- Main beam of a paint robot's forearm, between two aluminium flanges 873 mm apart that are welded to it.
- Datum: the wrist's axis, along the beam; u to one side, v up.
- Three drive shafts, Ø25, run inside at (u, v) = (16, 76), (78, 0) and (16, -76). They need an enclosed space.
- Air hoses, a bundle of about 35 mm, come down from the top near the front, and paint hoses in a 42 mm sheath rise from below. Both must reach the axis from the -u side.
- Two hose clips on top and eight M5 screws on the -u side need threads.
- Bending moment at the rear: up to 2,450 N m; it also twists.
- Room: 130 mm round the axis. Light weight counts; solvent outside.
- 400 a year.

The section is the same all along, so an extrusion makes it in one go. 400 pieces are 350 m a year, enough for a die of its own.

The shape is a closed hollow bent round an open channel. The hollow, 194 mm high and about 111 wide, encloses the three shafts with at least 3 mm of air and resists twist. The channel faces -u, 92 mm wide at its mouth and 48 deep, so the hoses can be laid in from the side and reach the axis.

All walls are 5 mm, which suits the die and gives an M5 thread six turns, so the clip and side screws go straight into the wall. The second moment of area is about 13 x 10⁶ mm⁴, so the peak moment gives 2.45 x 10⁶ x 97 / (13 x 10⁶) = 18 MPa. That is low enough for 6063 softened by welding. The beam weighs under 8 kg.

After sawing, only the ten threads are machined.

The model, in OpenSCAD:

```openscad
/* Forearm tube. Extrusion: the shafts run in its closed part, the hoses in the channel on its -u side.

x is u and y is v; z runs along the wrist's axis from the tube's rear end toward the wrist. LAND_X and HOSE_CLIPS_AT count
from the elbow's axis, 308 behind that end. */

$fn = 96;
eps = 0.01;

FOREARM_L = 1400;
ELBOW_FRONT = 290;
FLANGE_T = 18;
FRONT_T = 24;  // the front flange is thick enough to keep its threads blind, clear of the weld
FOREARM_SECTION = [[104, 0, 30], [76, 97, 12], [-8, 97, 8], [-8, 46, 7], [40, 38, 36], [40, -38, 36], [-8, -46, 7], [-8, -97, 8], [76, -97, 12]];  // x, y, radius
FOREARM_WALL = 5;
LAND_X = [400, 640, 880, 1120];  // screws beside the channel
LAND_V = 66;
COLLAR_Z = [80, 195];
FOREARM_X = [ELBOW_FRONT + FLANGE_T, FOREARM_L - COLLAR_Z[1] - FRONT_T];
CLIP_SCREW = 5;
HOSE_CLIPS_AT = [[600, 22], [895, 52]];  // along the forearm's top, across it

function xy(p) = [p[0], p[1]];
function unit(v) = v / norm(v);
function before(ring, i) = ring[(i + len(ring) - 1) % len(ring)];
function after(ring, i) = ring[(i + 1) % len(ring)];

// The points of one corner's arc, between the directions back and on.
function corner_arc(at, radius, back, on) =
    let (
        half = acos(back * on) / 2,
        centre = at + unit(back + on) * radius / sin(half),
        start = at + back * radius / tan(half) - centre,
        from = atan2(start[1], start[0]),
        turn = sign(cross(-back, on)) * (180 - 2 * half),
        n = ceil($fn * abs(turn) / 360)
    )
    [for (i = [0 : n]) centre + radius * [cos(from + turn * i / n), sin(from + turn * i / n)]];

// A polygon with rounded corners.
module outline(corners) {
    polygon([
        for (i = [0 : len(corners) - 1])
            let (at = xy(corners[i]))
            each corner_arc(at, corners[i][2],
                            unit(xy(before(corners, i)) - at),
                            unit(xy(after(corners, i)) - at))
    ]);
}

// The same outline, smaller all round; the corners run counterclockwise.
function inset(corners, by, least = 3) = [
    for (i = [0 : len(corners) - 1])
        let (
            at = xy(corners[i]),
            a = unit(at - xy(before(corners, i))),
            b = unit(xy(after(corners, i)) - at),
            shift = [-a[1] - b[1], a[0] + b[0]] * by / (1 + a * b)
        )
        [at[0] + shift[0], at[1] + shift[1], max(corners[i][2] - by * sign(cross(a, b)), least)]
];

// A screw hole through the wall, along +z from the outer face.
module screw_hole() {
    translate([0, 0, -eps])
        cylinder(d = CLIP_SCREW, h = FOREARM_WALL + 2 * eps);
}

module forearm_holes() {
    for (at = HOSE_CLIPS_AT)
        translate([at[1], FOREARM_SECTION[1][1], at[0] - FOREARM_X[0]])
            rotate([90, 0, 0])
                screw_hole();

    for (x = LAND_X, s = [1, -1])
        translate([FOREARM_SECTION[2][0], s * LAND_V, x - FOREARM_X[0]])
            rotate([0, 90, 0])
                screw_hole();
}

difference() {
    linear_extrude(height = FOREARM_X[1] - FOREARM_X[0])
        difference() {
            outline(FOREARM_SECTION);
            outline(inset(FOREARM_SECTION, FOREARM_WALL));
        }
    forearm_holes();
}
```
